This frame holds both right-hand motors (seen from the front) of a palm-sized quadcopter. Datum (mm): floor midway between rotors, nose −y, z up.
- Motors: upright cans 8.5 × 20 at (45, ±45), undersides z 17.8. Two 0.8 leads leave below, plugs already on, for the body at (17.5, ±5.3, 22).
- Rubber feet under both, bore 4.7, floor z 0.
- Guards: hole at least 3.2 × 4, 7.4 outward on the diagonal, plate z 20.7 to 23.
- Body: gaps z 21.9 to 23.4 at (12.8, ±28.8); keys above them, z 25.8 to 30.4, to x 18.05, 1.9 wide in front, 1.5 behind; ear (19.6, 0, 25.8); front tower top z 33.2 and 3 mm boss end z 34.5 at (8.6, −28.8); rear ear (17.5, 28.8, 36.4); pad (17.8, 0, 35.9).
- Screws: 1.4 mm, thread-forming. Two, 5 long, bite in the frame: up through the ear at y 0, down through the rear ear. The others pass through it: up at the gaps and the tower, inward at the pad.
- Blades above z 41. Mark the front motor with one dot, the rear with two.

Each motor takes 15 N, upward or from the side. Humid air. 100,000 a year.

The side load decides the form. One upright panel with chords 2.1 mm wide and 3.9 mm high in all would see about 150 MPa from 15 N at 28.8 mm. So two trusses, 21° apart, run from each motor to the body.

- **Material:** PA6, injection moulded, because it bends before it breaks. I estimate 38 MPa in the middle truss on landing, to be tested.
- **Mould:** two halves and four slides. Each truss window faces one slide.
- **Motor pods:** three ribs leave 8.3 mm for the can, sized for moist nylon. A 1.8 mm slit lets the leads in with the plug outside. A groove under the middle truss grips them on the way to the body.
- **Feet:** each pod ends in a 5 mm spigot with a small bead. Its 2.7 mm bore lets a pin push the motor out.
- **Posts:** three, each fixed at foot and head. Tabs 1.4 mm thick enter the gaps, and slots 2 mm wide take the keys.

The model, in CadQuery:

```python
"""Right frame."""

from math import cos, radians, sin, tan
import cadquery as cq

DRAFT = 1
SHUT_DRAFT = 3  # edges of slits and notches, where the mould's halves shut on each other
SIDES = (1, -1)
PILOT_D = 1.1
CLEAR_D = 1.6
BOSS_D = 3.3
SHELL_SCREW = 5
SINK_D, SINK_H = 3, 1.2  # takes a head that would stand out
LEAD_IN = 0.3  # chamfer at holes and pins
BURIED = 0.5  # how far ribs and bosses reach into the wall that carries them
ROTOR = 45  # each axis from the middle, in x and in y
MOTOR_Z = 17.8
CW_PIPS, CCW_PIPS, PIP_R, PIP_H = 1, 2, 0.7, 0.3  # a propeller goes on the pod that has as many pips as its blades
POD_PIPS_AT = (41, 38)
FRAME_DRAFT = 0.7
POD_D, POD_Z, POD_RIM_Z = 10.9, 14.3, 27  # across at its foot; the rim slants, and this is its height on the axis
POD_BORE, POD_GRIP, POD_RIBS, POD_RIB_W = 8.7, 8.3, 3, 1  # straight ribs in a drafted bore grip the 8.5 mm can; sizes of the moist nylon
POD_ROOM_D, POD_FLOOR_Z = 7.2, 15.5  # under the can, for the bend of its leads
SLIT_W, SLIT_Z, SLIT_HEADING = 1.8, 15, 225  # the leads slide down it with their plug outside
SPIGOT_D, SPIGOT_BORE, SPIGOT_Z = 5, 2.7, 5.6  # at its tip; the foot is stretched over it, and a pin through it lifts the motor
BEAD_Z, BEAD_H, BEAD_L = 10.5, 0.12, 1.2  # on the spigot
FALL_X, FALL_Y = 0.32, 0.095  # slopes of the plane that tops trusses and pods
LUG_REACH, LUG_W, LUG_Z, LUG_T = 10.4, 6.8, 20.7, 2.3  # takes a clip-on guard
LUG_HOLE_AT, LUG_HOLE_L, LUG_HOLE_W = 7.4, 3.4, 4.2
POST_X, POST_Y, POST_W, POST_L, POST_Z, POST_TOP = 17.7, 28.8, 3.4, 4.4, 21.9, 36.4
POST_BACK = 15.35  # its flat inboard face, at the tab
TAB_X, TAB_TIP, TAB_T = 12.8, 10.9, 1.4  # the tab reaches in between tub and tray
FRAME_LEAD_IN = 0.5
TIE_X, TIE_D, TIE_Z, TIE_T, TIE_SEAT = 8.6, 5.2, 33.2, 1.9, 0.6  # the front post's head reaches in between tray and canopy
EAR_SCREW_X = 17.5  # the rear post's head is screwed to the canopy's ear
HEAD_SCREW_Z, HEAD_SEAT_X = 35.9, 22.4  # the middle post's head is screwed to the canopy's flank
ROOT_X, ROOT_D, ROOT_Z, ROOT_TOP = 19.6, 3.6, 25.8, 38.9  # the middle post
ROOT_LUG_L, ROOT_LUG_W, ROOT_LUG_T = 4, 4.2, 2.6
ROOT_BACK = ROOT_X - ROOT_D / 2
POST_CORING, ROOT_CORING, CORING_L, CORING_TOP, SLOT_MOUTH = 2, 1.3, 2.7, 31.2, 0.35
OUTER_TRUSS = dict(start=(POST_X, POST_Y), heading=37.5, length=31.5, width=2.1, web=1.7, low=(22.3, 17.7), bars=(1.8, 2.1), window=(2.7, 24.6), pull=(0, 1, 0))
MIDDLE_TRUSS = dict(start=(21.4, 0), heading=58.5, length=50, width=2.9, web=2.3, low=(ROOT_Z, 17.3), bars=(1.8, 2.3), window=(3.8, 40.3), pull=(1, 0, 0))
FRONT_BRACE, REAR_BRACE, MIDDLE_BRACE = (14.6, 12.2), (19.3, 16.6), (25.6, 24.6)  # foot and head, along the truss
BRACE_W, WINDOW_R, REBATE, BLEND_R = 1.4, 1, 0.7, 4
GROOVE_W, GROOVE_H, GROOVE_FROM, GROOVE_TO = 1.7, 0.9, 7, 42  # for the motor leads, under the middle truss
PINCHES, PINCH_W, PINCH_L = (16, 31), 1.45, 1  # there the groove narrows and grips the leads
EAR_T = 2.5
TRAY_DRAFT = 0.6


def block(x0, x1, y0, y1, z0, z1):
    return cq.Workplane(origin=(x0, y0, z0)).box(x1 - x0, y1 - y0, z1 - z0, centered=False)


def oblong(x0, x1, y0, y1, radius=0, z=0):
    outline = cq.Wire.makePolygon([cq.Vector(x, y, z) for x, y in ((x0, y0), (x1, y0), (x1, y1), (x0, y1))], close=True)
    return outline.fillet2D(radius, outline.Vertices()) if radius else outline


def drafted(x0, x1, y0, y1, z0, z1, radius=0, draft=DRAFT, at=None):
    """A prism from z0 to z1 that narrows toward z1. At height `at` (or z0) it has the given sizes."""
    rate, at = tan(radians(draft)) * (1 if z1 > z0 else -1), z0 if at is None else at
    outlines = []
    for z in (z0, z1):
        inset = rate * (z - at)
        outlines.append(oblong(x0 + inset, x1 - inset, y0 + inset, y1 - inset, radius - inset if radius else 0, z))
    return cq.Workplane(obj=cq.Solid.makeLoft(outlines, True))


def peg(x, y, d, z0, z1, draft=DRAFT):
    """A round boss or core pin, d across at z1, which widens toward z0."""
    h, foot, way = abs(z1 - z0), cq.Vector(x, y, z0), cq.Vector(0, 0, 1 if z1 > z0 else -1)
    if draft:
        return cq.Workplane(obj=cq.Solid.makeCone(d / 2 + h * tan(radians(draft)), d / 2, h, foot, way))
    return cq.Workplane(obj=cq.Solid.makeCylinder(d / 2, h, foot, way))


def pilot(x, y, z, depth):
    """A screw's pilot hole with a lead-in. It goes down if the depth is negative."""
    lead_in = LEAD_IN if depth > 0 else -LEAD_IN
    return peg(x, y, PILOT_D, z, z + depth, 0.6).union(peg(x, y, PILOT_D, z, z + lead_in, 45))


def along_y(points, y0, y1):
    """A prism through points x, z."""
    return cq.Workplane("XZ", origin=(0, y0, 0)).polyline(points).close().extrude(y0 - y1)


def pip(point, normal):
    """A low dome on a face."""
    normal = cq.Vector(*normal).normalized()
    return cq.Workplane(obj=cq.Solid.makeSphere(PIP_R, cq.Vector(*point) + normal * (PIP_H - PIP_R), normal, 15, 90, 360))


def turned(profile):
    return cq.Workplane("XZ").polyline(profile).close().revolve(360, (0, 0, 0), (0, 1, 0))


def spigot_side():
    """Radius and height along the pod's spigot, from its tip over the bead to the pod."""
    at = lambda z, proud=0: (SPIGOT_D / 2 + proud + (z - SPIGOT_Z) * tan(radians(FRAME_DRAFT)), z)
    return [at(SPIGOT_Z, -LEAD_IN), at(SPIGOT_Z + 2 * LEAD_IN), at(BEAD_Z - BEAD_L), at(BEAD_Z - 0.3, BEAD_H), at(BEAD_Z, BEAD_H), at(BEAD_Z + BEAD_H), at(POD_Z - LEAD_IN), at(POD_Z, LEAD_IN)]


def frame_top(x, y):
    return POD_RIM_Z + FALL_X * (ROTOR - x) + FALL_Y * (ROTOR - y)


class Truss:
    """An upright lattice from a post to a pod. s runs along it."""

    def __init__(self, start, heading, length, width, web, low, bars, window, pull):
        self.start, self.heading, self.length, self.width, self.web = cq.Vector(*start, 0), heading, length, width, web
        self.low, self.bars, self.window, self.pull = low, bars, window, cq.Vector(*pull)
        self.along = cq.Vector(cos(radians(heading)), sin(radians(heading)), 0)
        across = cq.Vector(-self.along.y, self.along.x, 0)
        self.normal = across if across.dot(self.pull) > 0 else across * -1

    def at(self, s, z):
        return self.start + self.along * s + cq.Vector(0, 0, z)

    def top(self, s):
        point = self.at(s, 0)
        return frame_top(point.x, point.y)

    def bottom(self, s):
        return self.low[0] + (self.low[1] - self.low[0]) * max(s - 1, 0) / (self.length - 1)

    def blank(self):
        under = [(-1, self.low[0]), (1, self.low[0]), (self.length + 1, self.bottom(self.length + 1)), (self.length + 1, 0), (-1, 0)]
        return (
            drafted(0, self.length, -self.width / 2, self.width / 2, 42, 12, draft=FRAME_DRAFT, at=POD_RIM_Z)
            .rotate((0, 0, 0), (0, 0, 1), self.heading)
            .translate(self.start)
            .cut(self.cut(under, -3, 3, self.normal))
        )

    def cut(self, corners, deep, proud, way, radius=0):
        """A prism along `way` through the corners (s, z) on the middle plane."""
        step = way * (1 / way.dot(self.normal))
        outline = cq.Wire.makePolygon([self.at(*c) + step * deep for c in corners], close=True)
        if radius:
            outline = outline.fillet2D(radius, outline.Vertices())
        return cq.Workplane(obj=cq.Solid.extrudeLinear(cq.Face.makeFromWires(outline), step * (proud - deep)))

    def opening(self, feet, heads, more=0):
        lower = lambda s: (s, self.bottom(s) + self.bars[1] - more)
        upper = lambda s: (s, self.top(s) - self.bars[0] + more)
        return [lower(feet[0] - more), lower(feet[1] + more), upper(heads[1] + more), upper(heads[0] - more)]

    def pockets(self, brace):
        """Two windows with the brace between them, in a rebate that leaves a flange on each bar."""
        (first, last), (foot, head), half = self.window, brace, BRACE_W / 2
        windows = [self.opening((first, foot - half), (first, head - half)), self.opening((foot + half, last), (head + half, last))]
        rebate = self.cut(self.opening(self.window, self.window, REBATE), self.web - self.width / 2, 2, self.pull, WINDOW_R)
        return [rebate, *[self.cut(w, -self.width / 2 - 0.3, 2, self.pull, WINDOW_R) for w in windows]]


OUTER, MIDDLE = Truss(**OUTER_TRUSS), Truss(**MIDDLE_TRUSS)
TAB_Z = POST_Z + TAB_T


def lug_placed(shape):
    return shape.rotate((0, 0, 0), (0, 0, 1), 45).translate((ROTOR, ROTOR, 0))


def post_back(z):
    """x of a corner post's inboard face at height z. It leans outboard as it rises, and more above the tie's underside."""
    return POST_BACK + tan(radians(TRAY_DRAFT)) * (min(z, TIE_Z) - TAB_Z) + tan(radians(SHUT_DRAFT)) * max(z - TIE_Z, 0)


def motor_seat():
    """The bore of a pod with its ribs, lead-in and slit, the room under the can, and the spigot's bore. Origin on the axis."""
    slit = drafted(0, POD_D / 2 + 0.6, -SLIT_W / 2, SLIT_W / 2, 40, SLIT_Z, draft=SHUT_DRAFT, at=SLIT_Z).rotate((0, 0, 0), (0, 0, 1), SLIT_HEADING)
    normal = cq.Vector(FALL_X, FALL_Y, 1).normalized()
    downhill = normal.cross(cq.Vector(FALL_Y, -FALL_X, 0))
    mouth = [
        cq.Wire.makeEllipse(r / normal.z, r, cq.Vector(0, 0, POD_RIM_Z + z * normal.z), normal, downhill)
        for z, r in ((-1.5, POD_GRIP / 2 - 0.1), (0.3, POD_BORE / 2 + 0.35))
    ]
    lead_in = cq.Workplane(obj=cq.Solid.makeLoft(mouth, True))
    rib = block(-POD_D, -POD_GRIP / 2, -POD_RIB_W / 2, POD_RIB_W / 2, MOTOR_Z - 1, POD_RIM_Z + 3)
    bore = peg(0, 0, POD_BORE, 40, MOTOR_Z, FRAME_DRAFT)
    for k in range(POD_RIBS):
        bore = bore.cut(rib.rotate((0, 0, 0), (0, 0, 1), SLIT_HEADING + k * 360 / POD_RIBS))
    return (
        bore.union(lead_in)
        .union(peg(0, 0, POD_ROOM_D, MOTOR_Z + 1, POD_FLOOR_Z))
        .union(peg(0, 0, SPIGOT_BORE, POD_FLOOR_Z + 1, SPIGOT_Z))
        .union(slit)
    )


def behind_posts():
    """The room inboard of both corner posts, over their tabs and the lead-in on each tab's tip."""
    low, half = TAB_Z - FRAME_LEAD_IN, POST_Y + POST_L
    outline = [(-ROTOR, low), (TAB_TIP, low), (TAB_TIP + 1.5 * FRAME_LEAD_IN, TAB_Z), *[(post_back(z), z) for z in (TAB_Z, TIE_Z, 60)], (-ROTOR, 60)]
    return along_y(outline, -90, 90).intersect(drafted(-90, 90, -half, half, 61, low - 1, draft=SHUT_DRAFT, at=low))


def pod_skin():
    return peg(ROTOR, ROTOR, POD_D, 42, POD_Z, FRAME_DRAFT)


def frame_above():
    """All that lies over the rear half of a frame: its top is cut by this."""
    slope = cq.Plane(origin=(ROTOR, ROTOR, POD_RIM_Z), xDir=(1, 0, -FALL_X), normal=(FALL_X, FALL_Y, 1))
    step = behind_posts().intersect(block(-90, 90, 0, 90, 0, 60))
    over_post = drafted(-ROTOR, 90, POST_Y / 2, 90, 60, POST_TOP, draft=SHUT_DRAFT, at=POST_TOP)
    over_lug = drafted(2, LUG_REACH + 1, -LUG_W / 2 - 0.5, LUG_W / 2 + 0.5, 40, LUG_Z + LUG_T, draft=SHUT_DRAFT, at=LUG_Z + LUG_T)
    lug_hole = drafted(LUG_HOLE_AT - LUG_HOLE_L / 2, LUG_HOLE_AT + LUG_HOLE_L / 2, -LUG_HOLE_W / 2, LUG_HOLE_W / 2, LUG_Z + LUG_T + 1, LUG_Z, 0.4)
    return (
        cq.Workplane(slope).rect(400, 400).extrude(200)
        .intersect(block(0, 90, 0, 90, 0, 60))
        .union(block(-ROTOR, 90, 0, 90, ROOT_TOP, 60))
        .union(over_post)
        .union(step)
        .union(lug_placed(over_lug).cut(pod_skin()))
        .union(lug_placed(lug_hole))
        .union(motor_seat().translate((ROTOR, ROTOR, 0)))
    )


def inboard_pockets(back=POST_BACK - 1):
    """Formed from the inboard side: the middle post's waist and the face of its head, and a slot that cores out each post.
    The corner posts' slots are chamfered, to pass the fillets of the tray's keys."""
    z0, z1 = ROOT_Z + ROOT_LUG_T, ROOT_TOP - ROOT_LUG_T - 0.6
    waist = (
        block(back, ROOT_X + 0.6, -ROOT_LUG_W, ROOT_LUG_W, z0, z1)
        .cut(peg(ROOT_X, 0, ROOT_D - 0.1, z0, z1, 0))
        .cut(block(ROOT_X, 30, 0.05 - ROOT_D / 2, ROOT_D / 2 - 0.05, z0, z1))
    )
    face = along_y([(back, z1), (ROOT_BACK, z1), (ROOT_BACK, ROOT_TOP - FRAME_LEAD_IN), (ROOT_BACK + LEAD_IN, ROOT_TOP), (back, ROOT_TOP)], -ROOT_LUG_W, ROOT_LUG_W)
    slot = block(back, ROOT_BACK + CORING_L, -ROOT_CORING / 2, ROOT_CORING / 2, ROOT_Z + SHELL_SCREW + 0.6, HEAD_SCREW_Z - 2).edges("|X").fillet(0.5)

    def rim(y, x, more):
        outline = oblong(y - POST_CORING / 2 - more, y + POST_CORING / 2 + more, TAB_Z + 1.4 - more, CORING_TOP + more, 0.5 + more)
        return outline.moved(cq.Plane.named("YZ", (x, 0, 0)).location)

    stations = ((back, SLOT_MOUTH), (POST_BACK, SLOT_MOUTH), (POST_BACK + SLOT_MOUTH, 0), (POST_BACK + CORING_L, 0))
    posts = [cq.Workplane(obj=cq.Solid.makeLoft([rim(s * POST_Y, x, more) for x, more in stations], True)) for s in SIDES]
    return [waist.union(face).union(slot), *posts]


def head_screw_hole():
    """Through the head of the middle post, from the crotch of the trusses."""
    seat = cq.Workplane("YZ", origin=(HEAD_SEAT_X, 0, HEAD_SCREW_Z))
    return seat.circle(SINK_D / 2).extrude(6).union(seat.circle(CLEAR_D / 2).extrude(ROOT_BACK - HEAD_SEAT_X))


def tie_holes():
    """In the front post's tie: the seat of the canopy's boss, with its lead-in, and the screw's hole."""
    r, top = BOSS_D / 2 - 0.1, TIE_Z + TIE_T
    return turned([(0, TIE_Z), (CLEAR_D / 2, TIE_Z), (CLEAR_D / 2, top - TIE_SEAT), (r, top - TIE_SEAT), (r, top - LEAD_IN), (r + LEAD_IN, top), (0, top)]).translate((TIE_X, -POST_Y, 0))


def ear_pilot():
    return pilot(EAR_SCREW_X, POST_Y, POST_TOP, -(SHELL_SCREW - EAR_T + SINK_H + 0.6))


def pod_pips():
    """On the middle trusses."""
    marks = []
    for j, count in ((1, CCW_PIPS), (-1, CW_PIPS)):
        for s in POD_PIPS_AT[:count]:
            x, y, z = MIDDLE.at(s, MIDDLE.top(s)).toTuple()
            marks.append(pip((x, j * y, z), (FALL_X, j * FALL_Y, 1)))
    return marks


def frame_blank():
    """The frame before the slides take their pockets."""
    groove = MIDDLE.cut([(GROOVE_FROM, 10), (GROOVE_TO, 10), *[(s, MIDDLE.bottom(s) + GROOVE_H) for s in (GROOVE_TO, GROOVE_FROM)]], -GROOVE_W / 2, GROOVE_W / 2, MIDDLE.normal)
    for s in PINCHES:
        nib = [(s, 5), (s + PINCH_L, 5), (s + PINCH_L, 40), (s, 40)]
        for side in SIDES:
            groove = groove.cut(MIDDLE.cut(nib, side * PINCH_W / 2, side * GROOVE_W, MIDDLE.normal))
    pod = pod_skin().faces("<Z").edges().chamfer(0.4)
    spigot = turned([(0, SPIGOT_Z), *spigot_side(), (0, POD_Z)]).translate((ROTOR, ROTOR, 0))
    heel = along_y([(ROOT_BACK - 0.5, ROOT_Z), (ROOT_BACK + FRAME_LEAD_IN, ROOT_Z), (ROOT_BACK - 0.5, ROOT_Z + 2 * FRAME_LEAD_IN)], 0, ROOT_LUG_W)  # leads the middle post onto its ear
    lug = lug_placed(drafted(2, LUG_REACH, -LUG_W / 2, LUG_W / 2, LUG_Z + LUG_T + 1, LUG_Z, 0.6, at=LUG_Z + LUG_T))
    post = drafted(TAB_TIP, POST_X + POST_W / 2, POST_Y - POST_L / 2, POST_Y + POST_L / 2, 42, POST_Z, POST_W / 2 - 0.3, draft=FRAME_DRAFT, at=POST_Z)
    root = drafted(ROOT_X - ROOT_LUG_L / 2 + 0.2, ROOT_X + ROOT_LUG_L / 2 + 0.4, -ROOT_LUG_W / 2, ROOT_LUG_W / 2, 42, ROOT_Z, 0.6, draft=FRAME_DRAFT, at=ROOT_Z)
    fork = MIDDLE.start.x + MIDDLE.width / 2 / MIDDLE.along.y + BLEND_R / MIDDLE.along.y  # centre of the blend between the middle trusses
    crotch = block(ROOT_X + 2, fork - BLEND_R * MIDDLE.along.y, 0, BLEND_R * MIDDLE.along.x, ROOT_Z, 42).cut(peg(fork, 0, 2 * BLEND_R - 0.2, 43, ROOT_Z - 1, 0))
    frame = pod
    for piece in (spigot, lug, post, root, crotch, OUTER.blank(), MIDDLE.blank()):
        frame = frame.union(piece)
    frame = (
        frame.intersect(block(0, 90, 0, 90, 0, 60))
        .cut(frame_above())
        .cut(groove)
        .cut(heel)
        .cut(peg(TAB_X, POST_Y, CLEAR_D, POST_Z, TAB_Z))
        .mirror("XZ", union=True)
    )
    # the front post's tie
    tie = (
        cq.Workplane(origin=(TIE_X, -POST_Y, TIE_Z)).circle(TIE_D / 2).extrude(TIE_T)
        .union(block(TIE_X, POST_BACK + BURIED, -POST_Y - POST_L / 2, -POST_Y + POST_L / 2, TIE_Z, TIE_Z + TIE_T))
    )
    return frame.union(tie).cut(tie_holes()).cut(ear_pilot()).cut(pilot(ROOT_X, 0, ROOT_Z, SHELL_SCREW - 0.3))


def frame_pockets():
    """By the way their slide leaves: rear, front, outboard."""
    rear = OUTER.pockets(REAR_BRACE)
    front = [p.mirror("XZ") for p in OUTER.pockets(FRONT_BRACE)]
    middle = MIDDLE.pockets(MIDDLE_BRACE)
    return [*rear, *front, *middle, *[p.mirror("XZ") for p in middle], head_screw_hole()]


def make_right_frame():
    frame = frame_blank()
    for pocket in (*frame_pockets(), *inboard_pockets()):
        frame = frame.cut(pocket)
    for mark in pod_pips():
        frame = frame.union(mark)
    return frame


result = make_right_frame()
```
